Between the outer rings of two 55 x 80 x 13 spindle bearings, 10 mm apart in an 80.01 mm housing bore, sits a stationary ring that passes on the front bearing's share of the pair's 1,840 N axial load and feeds both bearings with oil-air. The outer rings' faces run from 72 to 80 mm diameter, the turning inner rings are 63 mm outside with a 60 mm spacer between them, and the oil must strike each bearing on a 64.5 mm circle, between inner ring and cage. In the ring's middle plane the housing has a 2.5 mm oil duct at 34°, a 2.5 mm drain at the bottom (270°) and an M4 screw at 292° whose tip reaches to 38.1 mm from the axis to stop the ring turning; yearly need is 300.

Any error in this ring's width or parallelism goes straight into the bearings, so it is turned from 100Cr6, drilled, hardened and ground.

The outside is 79.96 mm, to slide into the housing. The bore is 61 mm, much smaller than the outer rings need, because the ring has to reach in to the oil target; it leaves 0.5 mm round the turning spacer. It also overlaps the turning inner rings by 1 mm, level with their faces, so both its faces still need a shallow relief there.

A 2.5 mm radial hole brings the oil-air in to the 64.5 mm circle. One 1.2 mm hole drilled through the full width crosses it there and makes a nozzle towards each bearing. At the bottom, a 2 mm hole through the width collects spent oil level with the outer rings' shoulders and meets a 2.5 mm radial drain.

The screw tip stands in a 5.5 mm pocket with 0.75 mm of play each way. Oil and drain holes therefore have 4.5 mm mouths, 1 mm wider than the ducts on each side.

The model, in build123d:

```python
"""Front outer spacer."""

from collections import namedtuple
from math import cos, radians, sin, tan
from build123d import *

SLIP = 0.04
FRONT_OIL = 34
DRAIN = 270
SPACER_ANGLE = 292
Bearing = namedtuple("Bearing", "bore outside width inner_rim outer_rim ball feed fit")  # fit: keeps the inner ring tight at 42,000 rpm
FRONT = Bearing(55, 80, 13, 63, 72, 7, FRONT_OIL, 0.035)
SPACER_W = 10
DOWN = (Align.CENTER, Align.CENTER, Align.MAX)
Holes = namedtuple("Holes", "name mouths d depth tap point sink", defaults=(None, 140, 0))  # tap: (diameter, pitch, depth)


def polar(d, angle, z=0):
    return Vector(d / 2 * cos(radians(angle)), d / 2 * sin(radians(angle)), z)


def fore(circle, angles, z=0):
    """Mouths of holes in a face that looks forwards."""
    return [Plane(polar(circle, a, z), z_dir=(0, 0, -1)) for a in angles]


def rim(d, angles, *stations):
    """Mouths of radial holes."""
    return [Plane(polar(d, a, z), z_dir=polar(2, a)) for a in angles for z in stations]


def chamfered(rows):
    """The corners (radius, z) of a turned outline."""
    corners, points = [Vector(d / 2, z) for d, z, *_ in rows], []
    for k, (corner, row) in enumerate(zip(corners, rows)):
        sides = corners[k - 1], corners[(k + 1) % len(rows)]
        points += [corner + (side - corner).normalized() * row[2] for side in sides] if row[2:] else [corner]
    return [(p.X, p.Y) for p in points]


def turned(outside, inside=None, grooves=()):
    """Revolves the half section between two outlines, and cuts its grooves."""
    inside = inside or [(0, outside[0][1]), (0, outside[-1][1])]
    with BuildSketch(Plane.XZ) as section:
        Polygon(*chamfered(outside + inside[::-1]), align=None)
        for g in grooves:
            half = (g.mouth / 2, g.width / 2 + g.ramp), (g.root / 2, g.width / 2)
            Polygon(*[(r, g.z - side * w) for side in (1, -1) for r, w in half[::side]], align=None, mode=Mode.SUBTRACT)
    revolve(section.sketch, Axis.Z)


def drilled(*patterns):
    """Cuts holes with their drill points and threads."""
    for h in patterns:
        with Locations(*h.mouths):
            Cylinder(h.d / 2, h.depth, align=DOWN, mode=Mode.SUBTRACT)
            if h.tap:
                Cylinder(h.tap[0] / 2, h.tap[2], align=DOWN, mode=Mode.SUBTRACT)
            if h.sink:
                Cone(0, h.sink / 2, h.sink / 2, align=DOWN, mode=Mode.SUBTRACT)
            if h.point < 180:
                with Locations((0, 0, -h.depth)):
                    Cone(0, h.d / 2, h.d / 2 / tan(radians(h.point / 2)), align=DOWN, mode=Mode.SUBTRACT)


def plain(d, length, edge=0.3):
    return [(d, 0, edge), (d, length, edge)]


def outer_spacer(b):
    return plain(b.outside - SLIP, SPACER_W), plain(b.inner_rim - 2, SPACER_W)


def nozzle_circle(b):
    """Between inner ring and cage."""
    return b.inner_rim + 1.5


def screw_pocket(d, z, depth):
    """The tip of the spacer screw stands in it, with 0.75 of travel each way."""
    return Holes("pocket for the spacer screw", rim(d, [SPACER_ANGLE], z), 5.5, depth, point=118)


def oil_holes(b):
    """The feed ends in a nozzle towards each row of balls; the drain starts level with the outer rings' shoulders."""
    middle = SPACER_W / 2
    return [Holes("wide mouths", rim(b.outside, [b.feed, DRAIN], middle), 4.5, 0.5, point=118), screw_pocket(b.outside, middle, 3),
            Holes("feed", rim(b.outside, [b.feed], middle), 2.5, (b.outside - nozzle_circle(b)) / 2, point=118),
            Holes("nozzles", fore(nozzle_circle(b), [b.feed]), 1.2, SPACER_W + 0.5, point=118),
            Holes("drain", rim(b.outside, [DRAIN], middle), 2.5, 11, point=118), Holes("side drains", fore(b.outer_rim - 1, [DRAIN]), 2, SPACER_W + 0.5, point=118)]


bearing = FRONT

with BuildPart() as spacer:
    turned(*outer_spacer(bearing))
    drilled(*oil_holes(bearing))

result = spacer.part
```
